Where the cable leaves a QSFP+ plug, it needs protection against sharp bending.

Positions run along the cable from the plug's rear face, in mm:

- A metal spigot, 3.6 in diameter, is bare from 0 to 0.8. A 4.4 collar follows to 1.4.
- A crimped ring follows, 4.4 in diameter to 5.1. It narrows to 3.5 at 5.8 and ends at 7.6.
- Behind it runs a 3.0 cable.
- A pull tab passes on both sides, with 13.6 between its rails. Its finger grip begins about 40 behind the face, and the part must end before that.

The cable may be turned a right angle up or down, and sideways as far as the rails allow. Its fibres must not bend tighter than 7.5 radius. The part is pushed on from the cable side after the plug is closed, and must then stay on without glue. Indoor use, up to 70 °C.

It has to stretch over a collar and then bend with the cable, so it is injection moulded in TPE round a core pin.

At the front a lip with a 3.5 bore, 0.7 long, snaps over the 4.4 collar into the bare length of spigot. Behind it the bore is 4.0 and squeezes the 4.4 ring by 0.2 all round. The bore then narrows to the cable's 3.0.

The outside is 7.6 for the first 6 mm and tapers to 4.3 at 31, so stiffness fades toward the cable. Nine pairs of 1 mm slots, 2.6 apart, leave two webs 1.4 wide at each level. Each pair is a quarter turn from the last, so the boot bends in every direction, and all slots still open along the mould's pull.

If a right angle spreads evenly over the slotted 22 mm, its radius is 22 / 1.57 = 14 mm, nearly twice what the fibres need. A bend test must confirm that.

The model, in CadQuery:

```python
"""QSFP boot."""

import cadquery as cq

PLAY = 0.1
SNUG = 0.05
CABLE_D = 3.0
NECK_D = 4.4
SPIGOT_D = 3.6
LIP_L = 0.8
RING_Y = (1.4, 7.6)
RING_NECK = 5.8
BOOT_GRIP = 0.2  # a boot's bore lies this far inside the ring's radius
BOOT_TIP_D, BOOT_SLOT, BOOT_WEB = 4.3, 1.0, 1.4  # the tip has the thinnest wall that fills
Q_BOOT = dict(length=31, base_d=7.6, plain=6, rows=9, pitch=2.6)


def boot_bore(length):
    """The boot's bore as (radius, y): a lip catches before the anchor's collar, then it grips the ring and narrows onto the cable."""
    lip, grip, catch = SPIGOT_D / 2 - SNUG, NECK_D / 2 - BOOT_GRIP, LIP_L - PLAY
    return [(lip, 0), (lip, catch), (grip, catch), (grip, RING_NECK), (SPIGOT_D / 2, RING_Y[1] + 1), (CABLE_D / 2, length)]


def boot(length, base_d, plain, rows, pitch):
    sleeve = (
        cq.Workplane("XY")
        .polyline([(base_d / 2, 0), (base_d / 2, plain), (BOOT_TIP_D / 2, length), *boot_bore(length)[::-1]])
        .close()
        .revolve(360, (0, 0, 0), (0, 1, 0))
    )
    for row in range(rows):  # pairs of slots, each a quarter turn from the last
        y = plain + BOOT_SLOT + (row + 0.5) * pitch - pitch / 3
        slots = (
            cq.Workplane("XZ", origin=(0, y, 0))
            .pushPoints([(0, (base_d + BOOT_WEB) / 2), (0, -(base_d + BOOT_WEB) / 2)])
            .box(2 * base_d, base_d, BOOT_SLOT)
            .rotate((0, 0, 0), (0, 1, 0), 90 * row)
        )
        sleeve = sleeve.cut(slots)
    return sleeve


result = boot(**Q_BOOT)
```
